Each track roller of a crawler is a pair of wheels on one turning shaft, and this part holds the shaft between them. All distances are from the shaft's axis and the roller's middle. It houses two taper roller bearings, back to back, with outer rings 55 mm across and 13 mm wide whose backs are 16 mm from the middle, and outside them two seals 58 by 8 mm. It stands on a flat steel seat of 144 by 76 mm, 93 mm from the axis. The wheels are 130 or 160 mm across; their inner faces are at 40 mm and have recesses 68.5 mm wide and 5 mm deep. On the small wheels the track's horns pass 39 mm from the axis. One wheel may carry 8.1 kN, 61.5 mm from the middle, in mud and water. 1,600 are needed a year, and they must be exchangeable with hand tools.

At 1,600 a year a sand-casting pattern pays its way, and ductile iron stands the shocks. The boss is 72 mm across, which leaves about 3 mm to the passing horns. A 56 by 24 mm web joins it to a foot 140 by 52 mm, narrow enough to stay 14 mm clear of each wheel. The offset load bends the web with 8.1 kN × 61.5 mm = 498 N m, about 99 MPa with the direct load.

Two M12 bolts, 104 mm apart, hold the foot. Tipping over its edge pulls each with about 5.5 kN. Two 8 mm dowels fix its position, so a replacement lines up without adjustment.

A 48 mm shoulder between the bearings sets their spacing. Both ring seats are bored in one set-up and share one axis. The boss ends in 67 mm lips that run in the wheels' recesses as labyrinths. An M6 grease nipple feeds the space between the bearings. Cast faces have 1.5 degrees of draft, and the sole carries 3 mm for milling.

The part in CadQuery (millimetres):

```python
"""Pedestal."""

import math
import cadquery as cq

FOOT_REACH, PED_L, PED_BOLTS = 93, 140, 104  # pedestal: centre height, length, bolt spacing
BEARING_OD = 55
BEARING_W = 17
PED_BORE = BEARING_OD - 0.02  # M7
SHOULDER_D, SHOULDER_HALF = 48, 16  # the cups stop on it
BEARING_OUT = SHOULDER_HALF + BEARING_W
ROLLER_SEAL_OD = 58
ROLLER_SEAL_Z = BEARING_OUT + 2
PED_HALF, PED_BOSS_D, PED_BASE_T, PED_BASE_W, PED_WEB_W, PED_WEB_T = 44, 72, 20, 52, 56, 24
LIP_D = 67
LIP_L = 5.5
PED_SPOT_D, PED_SPOT, PED_SOLE_STOCK = 28, 2, 3
DOWEL_D = 8
DOWEL_IN = 12
DOWELS_APART = 34
NIPPLE_TURN = -30  # a grease gun reaches the nipple between the wheels
DRAFT = 1.5
SEAT_GRIP = 0.01
BOLT_CLEAR = 13.5
SIDES = (-1, 1)


def sin(degrees):
    return math.sin(math.radians(degrees))


def cos(degrees):
    return math.cos(math.radians(degrees))


def tan(degrees):
    return math.tan(math.radians(degrees))


def half_section(*corners):
    """An outline of (radius, z) corners, to be revolved about z."""
    return cq.Workplane("XZ").polyline(corners).close()


def drafted_round(d, half):
    """Half section of a cast boss that parts at z = 0."""
    return half_section((0, -half), (d / 2 - half * tan(DRAFT), -half), (d / 2, 0), (d / 2 - half * tan(DRAFT), half), (0, half))


def drafted_block(width, height, half, y0=0):
    """A cast block that parts at z = 0 and stands on y = y0 there."""
    narrowing = 2 * half * tan(DRAFT)
    parting = cq.Workplane("XY", origin=(0, y0 + height / 2, 0))
    upper = parting.rect(width, height).extrude(half, taper=DRAFT)
    lower = (
        cq.Workplane("XY", origin=(0, y0 + height / 2, 0))
        .rect(width, height)
        .workplane(offset=-half)
        .rect(width - narrowing, height - narrowing)
        .loft(ruled=True)
    )
    return upper.union(lower)


def pedestal_casting(stock=0):
    """The bore lies along z and the machined sole at y = FOOT_REACH; stock is what the boss's faces carry for machining, while the sole always carries PED_SOLE_STOCK."""
    under = FOOT_REACH - PED_BASE_T
    boss = drafted_round(PED_BOSS_D, PED_HALF + stock).revolve(360, (0, 0, 0), (0, 1, 0))
    base = drafted_block(PED_L, PED_BASE_T + PED_SOLE_STOCK, PED_BASE_W / 2, under)
    web = drafted_block(PED_WEB_W, under + 5, PED_WEB_T / 2)
    x, z = PED_WEB_W / 2 + 1, PED_WEB_T / 2 + 1
    boss_roots = cq.selectors.BoxSelector((-x, 15, -z), (x, PED_BOSS_D / 2 + 1, z), boundingbox=True)
    base_roots = cq.selectors.BoxSelector((-x, under - 1, -z), (x, under + 1, z), boundingbox=True)
    return boss.union(base).union(web).edges(boss_roots + base_roots).fillet(4)


NIPPLE_SEAT = cq.Plane(
    origin=(PED_BOSS_D / 2 * cos(NIPPLE_TURN), PED_BOSS_D / 2 * sin(NIPPLE_TURN), 0),
    xDir=(0, 0, 1),
    normal=(cos(NIPPLE_TURN), sin(NIPPLE_TURN), 0),
)


def ring(bore, outside, z0, z1):
    return cq.Workplane("XY", origin=(0, 0, z0)).circle(outside / 2).circle(bore / 2).extrude(z1 - z0)


GREASE_NIPPLE_D = 6  # thread, major diameter

cup, seal = PED_BORE / 2, ROLLER_SEAL_OD / 2
right = [(SHOULDER_D / 2, SHOULDER_HALF), (cup, SHOULDER_HALF), (cup, ROLLER_SEAL_Z - 0.5), (cup + 0.5, ROLLER_SEAL_Z), (seal, ROLLER_SEAL_Z), (seal, PED_HALF - 0.5), (seal + 0.5, PED_HALF), (0, PED_HALF)]
bore = half_section(*right, *[(r, -z) for r, z in reversed(right)]).revolve(360, (0, 0, 0), (0, 1, 0))
below_sole = cq.Workplane("XY", origin=(0, FOOT_REACH, 0)).box(2 * PED_L, 10, 2 * PED_BASE_W, centered=(True, False, True))

pedestal = pedestal_casting().cut(below_sole).cut(bore)
for side in SIDES:
    lip = ring(LIP_D, PED_BOSS_D, -LIP_L / 2, LIP_L / 2)
    pedestal = pedestal.cut(lip.translate((0, 0, side * (PED_HALF - LIP_L / 2))))

pedestal = (
    pedestal
    .copyWorkplane(cq.Workplane("XZ", origin=(0, FOOT_REACH - PED_BASE_T, 0)))
    .pushPoints([(side * PED_BOLTS / 2, 0) for side in SIDES])
    .cboreHole(BOLT_CLEAR, PED_SPOT_D, PED_SPOT)
    .copyWorkplane(cq.Workplane("ZX", origin=(0, FOOT_REACH, 0)))
    .pushPoints([(side * DOWELS_APART / 2, 0) for side in SIDES])
    .hole(DOWEL_D - SEAT_GRIP, DOWEL_IN + 1)
    .copyWorkplane(cq.Workplane(NIPPLE_SEAT))
    .pushPoints([(0, 0)])
    .hole(GREASE_NIPPLE_D, PED_BOSS_D / 2)
)

result = pedestal
```
